This shaft carries a servo motor's rotor and drives the machine: 231 N m peak, 4,600 rpm, 3,120 N radially at +40 and 620 N axially. Stations are in mm from the flange face, positive toward the driven end. The shaft end is 38 k6 from 0 to +80, with a 10 x 8 x 70 key and an M12 centre thread. A seal lip runs on 42 mm between -2 and -9. Bearings sit at -18 to -43 (bore 45) and -415 to -436 (bore 35), each with a circlip on its outer side. Magnet sleeves of 48 bore, with an 8 x 7 x 250 key, fill -80 to -350, between two 6 mm balance rings. At -451 an encoder enters a 1:10 taper, 9.25 wide, drawn in by an M5 x 50 screw.

Everything has to slide on from one end or the other, so the diameters rise from both ends to a 56 mm collar: 38, 42 and 45 from the front; 20, 35, 45 and 47.92 from the rear. The collar stops the front bearing on one side and the rotor stack on the other.

C45 is strong enough. Peak torque on the 33 mm left under the keyway gives 33 MPa, and the radial load bends the same section, at the keyway's inner end, with 3,120 × 35 / 3,530 = 31 MPa. It also hardens by induction, which the seal's track needs.

The shaft is turned from bar, its keyways are milled, and the fits and taper are ground. Undercuts 0.3 mm deep at the shoulders let the wheel run out. The sleeves' seat has 0.08 mm of play, so that a long row slides on and can be bonded. Both keyways lie on the same side.

The model, in FreeCAD:

```python
"""Shaft. Origin: the shoulder of the shaft end, which lies in the flange face."""

import FreeCAD as App
import Part
from FreeCAD import Vector
from math import radians, tan

LEAD_IN = 1  # at bores, spigots and seats
SHAFT_TAP = (12, 10.2, 28, 34)  # DIN 332 centre
ENCODER_TAP = (5, 4.2, 23, 26)
DRILL_POINT = 140
STACK_Z = -80
STACK_L = 270
SHAFT_D, SHAFT_L = 38, 80  # IEC 60072 shaft end, k6
KEY = (10, 8, 70, 5)  # DIN 6885 A: width, height, length, depth in the shaft
CORE_KEY = (8, 7, 250, 4)
KEY_FIT = 0.03  # middle of the tight seat P9
SEAL_TRACK_D, SEAL_TRACK_Z = 42, -11
COLLAR_D, CORE_SEAT_D, REAR_NECK_D, TAIL_D = 56, 48, 45, 20
TAIL_Z, REAR_SEAT_END_Z = -451, -441
BEARING_FIT = 0.012
CORE_PLAY = 0.08
CORE_SHAFT_D = CORE_SEAT_D - CORE_PLAY
RELIEF = (0.3, 3, 1)  # DIN 509 E: depth, width, radius
TAPER_D = 9.25
TAPER_DEPTH = 12
CENTRE_SINK, TAIL_SINK = 16, 10.5  # 60 degree centres
BALANCE_T = 6
FRONT_BEARING, FRONT_BEARING_Z = (45, 100, 25, 17), -43  # 6309, floats
REAR_BEARING, REAR_BEARING_Z = (35, 80, 21, 13.5), -436  # 6307, fixed
FRONT_CLIP, REAR_CLIP, CLIP_PLAY = (42.5, 1.75, 4.7, 6.7), (33, 1.5, 3.9, 5.6), 0.1


def half_section(points):
    """Half the section of a round piece, as (radius, z); a third number rounds that square corner."""
    corners = [Vector(p[0], 0, p[1]) for p in points]
    bends = []
    for i, p in enumerate(points):
        corner = corners[i]
        if len(p) == 2:
            bends.append((corner,))
            continue
        radius = p[2]
        before = (corners[i - 1] - corner).normalize()
        after = (corners[(i + 1) % len(corners)] - corner).normalize()
        inward = before + after
        centre = corner + inward * radius
        middle = centre - inward.normalize() * radius
        bends.append((corner + before * radius, middle, corner + after * radius))
    edges = []
    for i, bend in enumerate(bends):
        edges.append(Part.LineSegment(bends[i - 1][-1], bend[0]).toShape())
        if len(bend) == 3:
            edges.append(Part.Arc(*bend).toShape())
    return Part.Face(Part.Wire(edges))


def turned(points):
    """The round piece with this half section."""
    return half_section(points).revolve(Vector(0, 0, 0), Vector(0, 0, 1), 360)


def tapped_hole(thread, drill, thread_depth, drill_depth):
    """What drill and tap take away, down from z = 0."""
    point = drill / 2 / tan(radians(DRILL_POINT / 2))
    return turned([(0, 0), (thread / 2, 0), (thread / 2, -thread_depth), (drill / 2, -thread_depth), (drill / 2, -drill_depth), (0, -drill_depth - point)])


CORE_FRONT_Z, CORE_REAR_Z = STACK_Z + BALANCE_T, STACK_Z - STACK_L - BALANCE_T
FRONT_CLIP_Z = FRONT_BEARING_Z + FRONT_BEARING[2]
REAR_SHOULDER_Z = REAR_BEARING_Z + REAR_BEARING[2]


def relief(radius, shoulder, way):
    """Undercut between a ground seat and its shoulder; way points from the shoulder along the seat."""
    depth, width, corner = RELIEF
    return [(radius, shoulder + way * width), (radius - depth, shoulder + way * (width - depth / tan(radians(15)))), (radius - depth, shoulder, corner)]


def drive_end_profile():
    """From the drive end to the collar."""
    c, end, track, seat = LEAD_IN, SHAFT_D / 2, SEAL_TRACK_D / 2, (FRONT_BEARING[0] + BEARING_FIT) / 2
    return [(end - c, SHAFT_L), (end, SHAFT_L - c), *relief(end, 0, 1), (track - c / 2, 0), (track, -1.5 * c), (track, SEAL_TRACK_Z, 0.8),
            (seat - c / 2, SEAL_TRACK_Z), (seat, SEAL_TRACK_Z - c), *relief(seat, FRONT_BEARING_Z, 1), (COLLAR_D / 2 - c / 2, FRONT_BEARING_Z), (COLLAR_D / 2, FRONT_BEARING_Z - c / 2)]


def tail_profile():
    """From the encoder end to the collar."""
    c, tail, seat, neck, core = LEAD_IN, TAIL_D / 2, (REAR_BEARING[0] + BEARING_FIT) / 2, REAR_NECK_D / 2, CORE_SHAFT_D / 2
    return [(tail - c / 2, TAIL_Z), (tail, TAIL_Z + c / 2), (tail, REAR_SEAT_END_Z, 0.8), (seat - c / 2, REAR_SEAT_END_Z), (seat, REAR_SEAT_END_Z + c),
            *relief(seat, REAR_SHOULDER_Z, -1), (neck - c / 2, REAR_SHOULDER_Z), (neck, REAR_SHOULDER_Z + c / 2), (neck, CORE_REAR_Z - 6), (core, CORE_REAR_Z - 1),
            *relief(core, CORE_FRONT_Z, -1), (COLLAR_D / 2 - c / 2, CORE_FRONT_Z), (COLLAR_D / 2, CORE_FRONT_Z + c / 2)]


def shaft_grooves():
    """Circlip grooves: diameter, rear flank, width."""
    return [(FRONT_CLIP[0], FRONT_CLIP_Z, FRONT_CLIP[1] + CLIP_PLAY), (REAR_CLIP[0], REAR_BEARING_Z - REAR_CLIP[1] - CLIP_PLAY, REAR_CLIP[1] + CLIP_PLAY)]


def keyways():
    """Both lie on -Y: sizes as for the key, station of the middle, diameter of the seat."""
    return [((KEY[0] - KEY_FIT, *KEY[1:]), SHAFT_L / 2, SHAFT_D), (CORE_KEY, STACK_Z - STACK_L / 2, CORE_SEAT_D)]


shaft = turned([(0, SHAFT_L), *drive_end_profile(), *tail_profile()[::-1], (0, TAIL_Z)])

for d, z, width in shaft_grooves():
    shaft = shaft.cut(turned([(d / 2, z), (d / 2 + 3, z), (d / 2 + 3, z + width), (d / 2, z + width)]))

for (width, _, length, depth), z, d in keyways():
    r, y = width / 2, depth - d / 2
    low, high = z - length / 2 + r, z + length / 2 - r
    slot = Part.Wire([
        Part.LineSegment(Vector(r, y, low), Vector(r, y, high)).toShape(),
        Part.Arc(Vector(r, y, high), Vector(0, y, high + r), Vector(-r, y, high)).toShape(),
        Part.LineSegment(Vector(-r, y, high), Vector(-r, y, low)).toShape(),
        Part.Arc(Vector(-r, y, low), Vector(0, y, low - r), Vector(r, y, low)).toShape(),
    ])
    shaft = shaft.cut(Part.Face(slot).extrude(Vector(0, -depth - 1, 0)))

drive_end = App.Placement(Vector(0, 0, SHAFT_L), App.Rotation())
encoder_end = App.Placement(Vector(0, 0, TAIL_Z), App.Rotation(Vector(1, 0, 0), 180))
for tap, sink, place in [(SHAFT_TAP, CENTRE_SINK, drive_end), (ENCODER_TAP, TAIL_SINK, encoder_end)]:
    shaft = shaft.cut(tapped_hole(*tap).transformed(place.toMatrix()))
    centre = Part.makeCone(sink / 2, 0, sink / 2 / tan(radians(30)), Vector(0, 0, 0), Vector(0, 0, -1))
    shaft = shaft.cut(centre.transformed(place.toMatrix()))

shaft = shaft.cut(Part.makeCone(TAPER_D / 2, TAPER_D / 2 - TAPER_DEPTH / 20, TAPER_DEPTH, Vector(0, 0, TAIL_Z)))

result = shaft
Part.show(result)
```
